The fixed half of a small drone motor carries the wound stator and the shaft's two bearings, and is screwed to a table on the airframe. Heights count from that table and positions from the shaft's axis. The stator has a 10.04 mm bore, is 7 mm high and rests at 7 mm; the bearings are 3 × 8 × 4 mm, one flush with the table and one ending at 15.5 mm, over a wave washer 0.2 mm high. Four M2.5 screws come up through the 2 mm nylon table at ±6.5 mm lengthwise and ±11 mm across, and two 3.2 mm pegs, 1.5 mm high, stand at ±9.6 mm across. A cable plug with a 5.9 mm stem sits 9.5 mm to the rear. The rotor, 28 mm wide, turns from 6 mm upward with up to 4.3 N of thrust and 0.09 N·m. The line needs 2,000 a year.

Both bearings and the stator must share one axis, so this is a turned piece, with its foot milled to a cross afterwards. Aluminium 7075-T6 holds fine threads and carries the stator's heat down to the foot, which gives it to the air; the nylon table takes hardly any.

The tube is 10 mm outside and takes the stator, which rests on a shoulder 11.5 mm wide at 7 mm. Inside, the bearing seats are 8.02 mm, which leaves a wall of 1 mm. The lower seat is 4 mm deep; the upper one is 4.2 mm, for bearing and wave washer. Between them the bore narrows to 6.8 mm and gives both a ledge.

The foot is 4 mm thick, 2 mm clear of the rotor, and the M2.5 threads use all of it. Its four ears are 6.4 mm wide. The pegs nest in the 1.7 mm fillets between ears, with 0.1 mm of room, so they locate the motor and the screws only clamp. A fifth ear has a 6 mm hole for the plug's stem.

The part in FreeCAD (millimetres):

```python
"""Motor base. A cross with four M2.5 holes and a seat for the plug, and the tube that carries the stator outside and both bearings inside."""

import math
import FreeCAD as App
import Part
from FreeCAD import Vector

PHASE_AT = 9.5
PHASE_WALL = 1.2
PHASE_SEAT = 6
BASE_T, BASE_HUB_D, BASE_EAR_D, BASE_FILLET = 4, 11.5, 6.4, 1.7
BASE_HOLES = [(sx * 6.5, sy * 11) for sx in (1, -1) for sy in (1, -1)]
TUBE_D, TUBE_H, TUBE_BORE = 10, 15.5, 6.8
MOTOR_BEARING, MOTOR_SEAT = (3, 8, 4), 8.02  # 693 ZZ; the lower one is set in retaining compound, and the upper one slides on the wave washer
WAVE_HIGH = 0.2
STATOR_Z = 7
UPPER_SEAT = TUBE_H - MOTOR_BEARING[2] - WAVE_HIGH


def half_section(points):
    """Radius and height of a round piece, to revolve about z."""
    corners = [Vector(r, 0, z) for r, z in points]
    return Part.Face(Part.makePolygon(corners + corners[:1]))


def slot(start, end, width):
    """A plate with round ends, centred on start and end."""
    along = (end - start).normalize() * (width / 2)
    side = Vector(-along.y, along.x, 0)
    edges = [
        Part.LineSegment(start - side, end - side).toShape(),
        Part.Arc(end - side, end + along, end + side).toShape(),
        Part.LineSegment(end + side, start + side).toShape(),
        Part.Arc(start + side, start - along, start - side).toShape(),
    ]
    return Part.Face(Part.Wire(edges)).extrude(Vector(0, 0, BASE_T))


BASE_SHAPE = [(BASE_HUB_D / 2, BASE_T), (BASE_HUB_D / 2, STATOR_Z), (TUBE_D / 2, STATOR_Z), (TUBE_D / 2, TUBE_H - 0.3), (TUBE_D / 2 - 0.3, TUBE_H)]


def base_cross():
    hub = Part.makeCylinder(BASE_HUB_D / 2 + 0.3, BASE_T)
    hub.rotate(Vector(0, 0, 0), Vector(0, 0, 1), 180)  # keeps the seam inside the plug's arm
    arms = [slot(Vector(-x, -y, 0), Vector(x, y, 0), BASE_EAR_D) for x, y in BASE_HOLES[:2]]
    arms.append(slot(Vector(-PHASE_AT, 0, 0), Vector(0, 0, 0), PHASE_SEAT + 2 * PHASE_WALL))
    cross = hub.multiFuse(arms).removeSplitter()
    # upright edges in the inner corners
    corners = [
        e for e in cross.Edges
        if abs(e.CenterOfMass.z - BASE_T / 2) < 1e-4
        and math.hypot(e.CenterOfMass.x, e.CenterOfMass.y) < BASE_HUB_D * 0.7
    ]
    return cross.makeFillet(BASE_FILLET, corners)


tube = half_section([(0, BASE_T), *BASE_SHAPE, (0, TUBE_H)]).revolve(Vector(0, 0, 0), Vector(0, 0, 1), 360)
base = base_cross().fuse(tube).removeSplitter()

base = base.cut(Part.makeCylinder(TUBE_BORE / 2, TUBE_H))
base = base.cut(Part.makeCylinder(MOTOR_SEAT / 2, MOTOR_BEARING[2]))
base = base.cut(Part.makeCylinder(MOTOR_SEAT / 2, TUBE_H - UPPER_SEAT, Vector(0, 0, UPPER_SEAT)))
for x, y in BASE_HOLES:
    base = base.cut(Part.makeCylinder(2.5 / 2, BASE_T, Vector(x, y, 0)))
base = base.cut(Part.makeCylinder(PHASE_SEAT / 2, BASE_T, Vector(-PHASE_AT, 0, 0)))

result = base.removeSplitter()
Part.show(result)
```
